The housing holds a wafer spindle upright on its carriage, whose top is 62 mm wide, runs from 23 mm on one side of the axis to 25 on the other, and has a 30 mm register bore. Measured up from that top, two bearings (15 x 28 x 7) stand with their undersides at 3 and 34.5 mm, the upper one pressed down by a wave washer under a 42 mm square cap that seats at 44.5 with screw holes on a 31 mm square, and the finished spindle goes in from above, with a 22 mm nut under its lower bearing. If the chuck is stopped by an obstacle, the drive pushes it sideways with 560 N at 96 mm; the wafer must run true in clean air, and 300 are needed a year.

Run-out depends on the two bearing seats being in line, so one 28 mm bore from the top takes both. The lower bearing stands on a lip at 3 mm. The lip's 24 mm hole carries the outer ring and still lets the 22 mm nut pass.

The piece is milled from 6061-T6, since cap and carriage both ask for square outlines. A 42 mm square body leaves 7 mm of wall and room for the cap's M3 taps in its corners. A 3 mm long pilot centres it in the register.

The foot is 42 x 62 x 5 mm with four M3 screws at 24 x 54 mm. The stalled push makes 560 × 0.096 = 54 N m. Across the narrow side, tipping about the foot's edge, the far pair is 33 mm away and takes about 815 N a screw.

CAD program (build123d, mm):

```python
"""Spindle housing. z = 0 is its seat on the X carriage. One bore takes both bearings, and the lower one stands on its lip."""

import math
from build123d import *

UP = (0, 0, 1)
DOWN = (0, 0, -1)
RIGHT = (1, 0, 0)
FRONT = (0, -1, 0)
BACK = (0, 1, 0)
CUT = Mode.SUBTRACT
THREAD = {2.5: (0.45, 2.9, 5, 5.6), 3: (0.5, 3.4, 6.2, 6.72), 4: (0.7, 4.5, 8, 8.96)}
DRILL_POINT = math.tan(math.radians(20)) / 2  # height of a 140 degree point, as a share of the diameter
TAP_MEDIUM = 7
BRIDGE_T = 8
LEG_Y = (25, 31)
BRIDGE_Z = 101
BRIDGE_TOP = BRIDGE_Z + BRIDGE_T
MOTOR_W = 42
MOTOR_PITCH = 31
MOTOR_CORNER = 3
SPINDLE_BEARING = (15, 19.2, 28, 7)
LOWER_BEARING_Z = 112
HOUSING_FLANGE_T = 5
HOUSING_TOP = 153.5
HOUSING_PILOT, PILOT_L, HOUSING_LIP_D = 30, 3, 24


def row(count, pitch, middle=0):
    return [middle + (k - (count - 1) / 2) * pitch for k in range(count)]


def pair(pitch, middle=0):
    return row(2, pitch, middle)


def grid(us, vs):
    return [(u, v) for u in us for v in vs]


def square(pitch):
    return grid(pair(pitch), pair(pitch))


def at_z(points, z):
    return [(x, y, z) for x, y in points]


HOUSING_HOLES = grid(pair(24), pair(54))


def facing(point, way):
    return Plane(point, x_dir=BACK if way[0] else RIGHT, z_dir=way)


def block(xs, ys, zs, mode=Mode.ADD, radius=0, along=UP):
    """A rectangle extruded between limits, its corners rounded as seen along an axis."""
    dx, dy, dz = (abs(high - low) for low, high in (xs, ys, zs))
    wide, high, deep = {UP: (dx, dy, dz), RIGHT: (dy, dz, dx), FRONT: (dx, dz, dy)}[along]
    with BuildSketch(facing([sum(limits) / 2 for limits in (xs, ys, zs)], along)) as outline:
        RectangleRounded(wide, high, radius) if radius else Rectangle(wide, high)
    extrude(outline.sketch, deep / 2, both=True, mode=mode)


def pad(size, zs, at=(0, 0), radius=0, mode=Mode.ADD):
    block(pair(size[0], at[0]), pair(size[1], at[1]), zs, mode, radius)


def chamfered(xs, ys, zs, corner):
    with BuildSketch(Plane((sum(xs) / 2, sum(ys) / 2, zs[0]))) as outline:
        Rectangle(xs[1] - xs[0], ys[1] - ys[0])
        chamfer(outline.vertices(), corner)
    extrude(outline.sketch, zs[1] - zs[0])


def turned(profile, mode=Mode.ADD):
    """A profile of (diameter, z), revolved about z."""
    with BuildSketch(Plane.YZ) as section:
        Polygon(*[(d / 2, z) for d, z in profile], align=None)
    revolve(section.sketch, Axis.Z, mode=mode)


def rods(points, way, d, length, mode=Mode.ADD):
    with Locations(*[facing(point, way) for point in points]):
        Cylinder(d / 2, length, align=(Align.CENTER, Align.CENTER, Align.MIN), mode=mode)


def disc(d, zs, mode=Mode.ADD):
    rods([(0, 0, zs[0])], UP, d, zs[1] - zs[0], mode)


def drilled(points, way, d, deep):
    rods(points, way, d, deep, CUT)


def coned(points, way, mouth, d, deep, start=0):
    with Locations(*[facing(point, way).offset(start) for point in points]):
        Cone(mouth / 2, d / 2, deep, align=(Align.CENTER, Align.CENTER, Align.MIN), mode=CUT)


def blind(points, way, d, deep):
    """A hole that ends in the point of a 140 degree drill."""
    drilled(points, way, d, deep)
    coned(points, way, d, 0, DRILL_POINT * d, deep)


def tapped(points, way, size, deep):
    pitch = THREAD[size][0]
    blind(points, way, size - pitch, deep + 2 * pitch)
    drilled(points, way, size, deep)


def cleared(points, way, size, deep):
    drilled(points, way, THREAD[size][1], deep)


def seat(points, way, d, deep, lead_in=0.4):
    drilled(points, way, d, deep)
    coned(points, way, d + 2 * lead_in, d, lead_in)


top, lip, pilot = HOUSING_TOP - BRIDGE_TOP, LOWER_BEARING_Z - BRIDGE_TOP, HOUSING_PILOT - 0.03
with BuildPart() as housing:
    pad((MOTOR_W, 2 * LEG_Y[1]), (0, HOUSING_FLANGE_T), radius=3)
    chamfered(pair(MOTOR_W), pair(MOTOR_W), (HOUSING_FLANGE_T, top), MOTOR_CORNER)
    turned([(0, -PILOT_L), (pilot - 0.8, -PILOT_L), (pilot, 0.4 - PILOT_L), (pilot, 0), (0, 0)])
    seat([(0, 0, top)], DOWN, SPINDLE_BEARING[2], top - lip)
    disc(HOUSING_LIP_D, (-PILOT_L, lip), CUT)
    cleared(at_z(HOUSING_HOLES, 0), UP, 3, HOUSING_FLANGE_T)
    tapped(at_z(square(MOTOR_PITCH), top), DOWN, 3, TAP_MEDIUM)

result = housing.part
```
